We need the ring that joins a cryopump's vessel to a gate valve. Take the sealing face as datum.

- The valve has a flat face and JIS VG300 bolting: 400 mm outside, twelve 15 mm holes on 370 mm, the first 15° off the centreline.
- The seal is a bought rubber ring, 321.5 mm inside with a 6 mm cord. It sits on our side and must not drop out when the pump is lowered, inlet down.
- The vessel's shell is 296 mm outside, of rolled stainless sheet. It ends 3.5 mm behind the datum and is welded from the vacuum side.
- A shipping cover uses four M8 screws on 363 mm, on the centrelines.

Atmosphere presses the joint with about 9 kN. The standard's ring is 16 mm thick; go thinner if you can defend it, as the pump is lifted by hand. 300 a year.

The ring is 304, to weld to the shell, and is turned from plate. Welding pulls a ring out of flat, so the face and groove are finished on the welded vessel.

The groove runs from 325 to 341 mm and is 4.5 mm deep. Its inner wall stretches the seal by 1.1%, which holds it up with the inlet down. Depth gives 25% squeeze, and the cord fills 79% of the section, so it has room to spread.

The bore is 296.35 mm: 0.35 mm of play for a rolled shell.

I make it 13 mm thick, leaving 8.5 mm under the groove. That saves 1.3 kg against 16 mm. It also bends more between bolts, so the seal needs a leak test at full bolt torque.

Hole and groove edges are broken 0.3 mm for hands and for the rubber.

The part in build123d (millimetres):

```python
"""Inlet flange."""

from math import cos, radians, sin
from build123d import *

WELD_FIT = 0.35
EDGE = 0.3  # break on the cut edges that a hand meets
FLANGE_D, FLANGE_T, FLANGE_EDGE = 400, 13, 0.8  # JIS VG300 face and bolting, on a ring thinner than the standard's 16
BOLT_PCD, BOLT_N, BOLT_HOLE, COVER_PCD = 370, 12, 15, 363
GROOVE_ID, GROOVE_OD, GROOVE_H = 325, 341, 4.5
SHELL_D = 296


def polar(r, *angles):
    return [(r * cos(radians(a)), r * sin(radians(a))) for a in angles]


def circle_of(r, n, start=0):
    return polar(r, *[start + i * 360 / n for i in range(n)])


BOLTS, COVER_HOLES = circle_of(BOLT_PCD / 2, BOLT_N, 15), circle_of(COVER_PCD / 2, 4)


def rod(d, z0, z1, mode=Mode.ADD):
    with Locations((0, 0, (z0 + z1) / 2)):
        Cylinder(d / 2, abs(z1 - z0), mode=mode)


def bore(d, z0, z1):
    rod(d, z0, z1, Mode.SUBTRACT)


def holes(places, d, z0, z1, plane=Plane.XY):
    with Locations(plane), Locations(*places):
        bore(d, z0, z1)


def groove(inner, outer, z, width):
    with BuildSketch(Plane.XY.offset(z)) as band:
        Circle(outer / 2)
        Circle(inner / 2, mode=Mode.SUBTRACT)
    extrude(band.sketch, width, mode=Mode.SUBTRACT)


def rims(piece, *places):
    """The round edges at (diameter, z)."""
    return [e for e in piece.edges().filter_by(GeomType.CIRCLE) for d, z in places if abs(2 * e.radius - d) < 0.25 and (e.arc_center - Vector(0, 0, z)).length < 0.01]


def turned_inlet_flange(stock=0):
    with BuildPart() as flange:
        rod(FLANGE_D, -stock, FLANGE_T)
        bore(SHELL_D + WELD_FIT, -stock, FLANGE_T)
        chamfer(flange.edges().filter_by(GeomType.CIRCLE), FLANGE_EDGE)
    return flange.part


with BuildPart() as flange:
    add(turned_inlet_flange())
    groove(GROOVE_ID, GROOVE_OD, 0, GROOVE_H)
    holes(BOLTS, BOLT_HOLE, 0, FLANGE_T)
    holes(COVER_HOLES, 8, 0, FLANGE_T)  # M8, for a shipping cover
    chamfer(rims(flange, (GROOVE_ID, 0), (GROOVE_OD, 0)), EDGE)
    chamfer(flange.edges().filter_by(GeomType.CIRCLE).filter_by(lambda e: e.radius < BOLT_HOLE), EDGE)

result = flange.part
```
